- When a wheelchair is folded, this left-hand link pulls the front leg in; when it is open, it props the leg.
- Datum: front pivot. The rear pivot is parallel, 443 mm behind and 1 mm higher. The rear end's middle plane lies 45.5 mm nearer the chair's centre.
- Both ends push into moulded eyes with sockets for 18 mm tube. Each socket reaches 10 mm beyond its pivot and 36 mm back along the tube.
- Front socket: slopes down towards the rear at 6.3°. Rear socket: slopes down towards the front at 29.9°.
- 8 mm shoulder screws pass through eye and tube.
- Worst steady load: 870 N of compression between the pivots, when one caster meets a kerb at the motors' rated torque.
- Rain and road salt.
- Needed: 10,000 a year.

The two socket angles settle the side view: their lines meet 370 mm behind the front pivot and 41 mm below it. That puts one bend there. A second, 150 mm from the front pivot, starts the 45.5 mm step towards the chair's middle. Both have a 60 mm radius, over three tube diameters, and both stay clear of the sockets.

The dip turns compression into bending. At the rear bend the tube runs about 39 mm off the line between the pivots, so 870 x 39 = 34 N m. An 18 x 2 mm tube has a section modulus of 363 mm³, which gives 93 MPa, and about 100 MPa with the direct load. S355 steel yields at 355 MPa.

The 8.4 mm cross holes clear the screws, and the tube runs 10 mm past each. It is bent, drilled in a jig so that both holes are parallel, and powder coated.

CAD program (CadQuery, mm):

```python
"""Left link."""

from math import atan2, cos, degrees, radians, sin
import cadquery as cq


def toward(angle):
    return cq.Vector(cos(radians(angle)), sin(radians(angle)))


def polar(start, length, angle):
    return start + toward(angle) * length


def heading(start, end):
    return degrees(atan2((end - start).y, (end - start).x))


def out(point, x):
    """A point of the side view, x to the rider's left."""
    return cq.Vector(point.x, point.y, x)


PIVOT_HOLE = 8.4
PIVOT_SHORT = 35
EYE_END = 10
SLIM = 18
HOOP_X = 181
HOOP_D = 22
LEG_X = 212.5
LINK_FRONT, LINK_REAR, LINK_KNEE = cq.Vector(-535, 305), cq.Vector(-92, 306), cq.Vector(-165, 264)
LINK_WALL = 2
LINK_BEND = 60
LINK_LUG = 6
HOOP_LUG_X = HOOP_X - (HOOP_D + LINK_LUG) / 2
LINK_FRONT_X, LINK_REAR_X = (x - PIVOT_SHORT / 2 for x in (LEG_X, HOOP_LUG_X))
LINK_ANGLE, LINK_RISE = heading(LINK_FRONT, LINK_KNEE), heading(LINK_KNEE, LINK_REAR)
LINK_PATH = [
    out(polar(LINK_FRONT, -EYE_END, LINK_ANGLE), LINK_FRONT_X),
    out(polar(LINK_FRONT, 150, LINK_ANGLE), LINK_FRONT_X),
    out(LINK_KNEE, LINK_REAR_X),
    out(polar(LINK_REAR, EYE_END, LINK_RISE), LINK_REAR_X),
]

centre_line = cq.Wire.makePolygon(LINK_PATH).fillet(LINK_BEND)

tube = (
    cq.Workplane(cq.Plane(origin=LINK_PATH[0], xDir=(0, 0, 1), normal=toward(LINK_ANGLE)))
    .circle(SLIM / 2)
    .circle(SLIM / 2 - LINK_WALL)
    .sweep(centre_line)
)

bores = (
    cq.Workplane("XY")
    .pushPoints([(p.x, p.y) for p in (LINK_FRONT, LINK_REAR)])
    .circle(PIVOT_HOLE / 2)
    .extrude(500, both=True)
)

result = tube.cut(bores).translate(out(LINK_FRONT, LINK_FRONT_X) * -1)
```
